- Moving plate of a slide that carries a tilting cradle. Datum: x across from the drive screw, y along it from the nut bracket's middle, z up from the guide blocks' tops; mm.
- Below: four guide blocks centred at x ±45, y −102 and 88, each with M4 threads 26 × 26; nut bracket, M4 at x ±27, y ±8, whose middle, 32 wide, stands up to z 2.5.
- It passes over fixed bearing blocks 36 wide that reach z 5, and over the guide blocks' rails, 15 wide at x ±45, that reach z −11.5.
- Above, feet at z 16: two risers, 24 thick, at y ±156, with M6 at x ±50, 6 each side of their middle, and 4 mm dowels at x ±34; two drive arms, M5 at x 26 and 48, y −137 and −35.
- Left flank, x −67, z 8: M3 at y −109, −101; M4 at y −80, −70.
- Load: up to 180 N on either riser; 2,100 N peak thrust at the nut bracket, which the risers pass on to the cradle at up to z 258.
- Keep it light. 40 a year.

Nearly everything here meets on two parallel faces, so the part is one milled 6061 plate, 134 × 336 × 16 mm.

A groove 40 mm wide and 7 mm deep runs the full length of the underside. It clears the bearing blocks by 2 mm above and at each side, and the nut bracket's middle by 4.5 mm above. What remains is a full-depth beam over each rail, which carries the risers past the guide blocks. The rear overhang is 68 mm: 180 N × 68 mm = 12.2 N m, below 5 MPa in the two beams. The thrust bends them more: if all of it goes up through the risers, half by each, it adds 1,050 N × 250 mm = 263 N m. Together, 275 N m make about 115 MPa where the guide blocks' screw holes weaken the beams (section modulus 2,400 mm³ for both), under half of the 276 MPa at which 6061-T6 yields.

Five windows with 10 mm corners take out weight between the screw patterns. The M4 heads are sunk 5 mm. Risers are screwed from below through 6.6 mm holes, and their dowels are pressed into reamed blind holes in the top. The M6 heads hang 6 mm below the plate and clear the rails by 5.5 mm. The arms' M5 threads go right through. Flag and cable bracket get blind threads in the left edge.

CAD program (CadQuery, mm):

```python
"""Saddle."""

import cadquery as cq


def grid(us, vs):
    return [(u, v) for u in us for v in vs]


def about(half, middle=0):
    return (middle - half, middle + half)


def around(centres, half_u, half_v):
    return [spot for u, v in centres for spot in grid(about(half_u, u), about(half_v, v))]


PITCH = {3: 0.5, 4: 0.7, 5: 0.8, 6: 1, 8: 1.25}
TAP_DRILL = {3: 2.5, 4: 3.3, 5: 4.2, 6: 5, 8: 6.8}
CLEARANCE = {3: 3.4, 4: 4.5, 5: 5.5, 6: 6.6, 8: 9}
COUNTERBORE = {3: 6.5, 4: 8, 5: 9.5, 6: 11}
LEAD_IN = 0.5
PRESS = 0.02
DOWEL_D = 4
DOWEL_DEPTH = 8
BRACKET_SCREWS = grid(about(27), about(8))  # across, along
BLOCK_15 = (34, 56, 4.5, 24, 26, 26, 6)
RAIL_OFFSET = 45
SLIDE_HALF = 67  # half the plate's width
LEDGE_Z = 24
Y_BLOCKS = grid(about(RAIL_OFFSET), (-102, 88))  # middles of the guide blocks
SADDLE_Z, SADDLE_T, SPAN_HALF = LEDGE_Z + BLOCK_15[3], 16, 168
RISER_T = 24
RISER_YS = about(SPAN_HALF - RISER_T / 2)  # front and rear
RISER_SCREWS = around(grid([0], RISER_YS), 50, 6)  # two rows of screws take the Y drive's moment
RISER_DOWELS = grid(about(34), RISER_YS)
Y_FLAG_SCREWS = grid(about(4, -105), [56 - SADDLE_Z])  # along, up
DRIVE_Y = -91
YOKE_HALF = 38
ARM_T = 24
ARM_SCREWS = grid((26, 48), [5])
ARM_YS = about(YOKE_HALF + 1 + ARM_T / 2, DRIVE_Y)
ARM_FEET = [(x, arm + y) for x, y in ARM_SCREWS for arm in ARM_YS]
Y_CHAIN_ARM_SCREWS = grid(about(5, -75), [89 - 33 - SADDLE_Z])


def dowel_hole(diameter, depth):
    """A blind reamed H7 hole with its lead-in; the drill goes on below it."""
    reamed, drill = diameter / 2, (DOWEL_D - 0.2) / 2
    return (
        cq.Workplane("XZ")
        .polyline([
            (0, 0),
            (reamed + LEAD_IN, 0),
            (reamed, -LEAD_IN),
            (reamed, -depth),
            (drill, -depth),
            (drill, -depth - 1.5),
            (0, -depth - 1.5),
        ])
        .close()
        .revolve(360, (0, 0, 0), (0, 1, 0))
        .val()
    )


def side_tapped(spots, size, depth):
    """Blind tapped holes in the left side, at (y, z)."""
    side = cq.Workplane("YZ", origin=(-SLIDE_HALF, 0, 0))
    thread = side.pushPoints(spots).circle(size / 2).extrude(depth)
    drill = side.pushPoints(spots).circle(TAP_DRILL[size] / 2).extrude(depth + 2 * PITCH[size])
    return thread.union(drill)


saddle = cq.Workplane("XY").box(2 * SLIDE_HALF, 2 * SPAN_HALF, SADDLE_T, centered=(True, True, False))

# passes over the screw's bearing blocks
saddle = saddle.cut(cq.Workplane("XY").box(40, 2 * SPAN_HALF, 7, centered=(True, True, False)))

# lightening windows
for xs, ys in (((-42, 42), (-82, -54)), ((-42, 42), (18, 63)), ((-25, 25), (72, 141)), ((-42, 14), (-46, -18)), ((-25, 14), (-141, -90))):
    window = (
        cq.Workplane("XY")
        .box(xs[1] - xs[0], ys[1] - ys[0], SADDLE_T, centered=False)
        .edges("|Z")
        .fillet(10)
        .translate((xs[0], ys[0], 0))
    )
    saddle = saddle.cut(window)

saddle = (
    saddle.faces(">Z").workplane(origin=(0, 0, 0))
    .pushPoints(around(Y_BLOCKS, 13, 13) + BRACKET_SCREWS)
    .cboreHole(CLEARANCE[4], COUNTERBORE[4], 5)
    .faces(">Z").workplane(origin=(0, 0, 0))
    .pushPoints(RISER_SCREWS)
    .hole(CLEARANCE[6])
    .faces(">Z").workplane(origin=(0, 0, 0))
    .pushPoints(ARM_FEET)
    .hole(5)
)

dowel = dowel_hole(DOWEL_D - PRESS, DOWEL_DEPTH)
for x, y in RISER_DOWELS:
    saddle = saddle.cut(cq.Workplane(obj=dowel.translate(cq.Vector(x, y, SADDLE_T))))

saddle = saddle.cut(side_tapped(Y_FLAG_SCREWS, 3, 7))
saddle = saddle.cut(side_tapped(Y_CHAIN_ARM_SCREWS, 4, 10))

result = saddle
```
